- Purpose: closes the port at the top of a refrigerator's aluminium crankcase, and keeps its helium in.
- The port is in the flat end of a 25.4 mm round boss. From that face down: a counterbore 13.6 mm wide and 2.4 mm deep for a 10.8 x 1.78 mm O-ring, then a 1/2-20 UNF thread to 11 mm.
- A drive rod moves on the same axis. Seventy-two times a minute it rises to 10 mm below the face, and it must never touch the plug.
- Pressure: 0.7 MPa in service. The plug must bear 2 MPa with a factor of 2 on yield, which is 2 x 145 mm² = 290 N.
- It must undo with an ordinary spanner. Outside is room air.
- Quantity: 600 a year.

The rod limits the length. The plug reaches 9 mm below the boss face, which leaves 1 mm at the top of the stroke.

- **304 stainless, turned and threaded from 15.875 mm hexagon bar.** The spanner flats come with the stock, and they stand repeated use. The outside is painted.
- **Neck, 10.8 mm across and 2.4 mm long.** It carries the O-ring and gives the thread its run-out. The gap to the counterbore is (13.6 - 10.8) / 2 = 1.4 mm, so the 1.78 mm cord is squeezed by 21%.
- **Head wider than the counterbore.** It seats metal to metal on a ring about 0.9 mm wide, so tightening does not alter the squeeze. The head is 9.5 mm high.
- **Strength.** The neck is the weakest section: 290 N / 92 mm² = 3 MPa. The 6.6 mm of thread below it is ample too.

The model, in OpenSCAD:

```openscad
// End plug.

$fn = 96;

UNF_1_2 = [12.7, 1.27];
END_PLUG = [15.875, 9.5];
PLUG_L = 9;
END_PORT = [13.6, 2.4];  // squeezes the O-ring onto the end plug's neck, wholly under its head
eps = 0.01;

// The diameter of a thread's relief.
function neck(thread) = round(10 * (thread[0] - 1.5 * thread[1])) / 10;

// A step that starts with a chamfer.
module led_in(d, length, edge) {
    cylinder(d1 = d - 2 * edge, d2 = d, h = edge);
    rotate_extrude()
        polygon([
            [0, 0],
            [d / 2 - edge, 0],
            [d / 2, edge],
            [d / 2, length],
            [0, length]
        ]);
}

// A hexagon with its corners chamfered at both ends.
module hexagon(flats, height) {
    crown = flats - 0.4;
    body = 1.2 * flats;
    bevel = 0.06 * flats;

    intersection() {
        translate([0, 0, -eps])
            cylinder(d = flats / cos(30), h = height + 2 * eps, $fn = 6);
        rotate_extrude()
            polygon([
                [0, 0],
                [crown / 2, 0],
                [body / 2, bevel],
                [body / 2, height - bevel],
                [crown / 2, height],
                [0, height]
            ]);
    }
}

module plug(head, thread, relief) {
    hexagon(head[0], head[1]);
    translate([0, 0, -PLUG_L])
        led_in(thread[0], PLUG_L - relief, 0.8);
    // the neck runs into the thread and the head
    translate([0, 0, -relief - eps])
        cylinder(d = neck(thread), h = relief + 2 * eps);
}

plug(END_PLUG, UNF_1_2, END_PORT[1]);
```
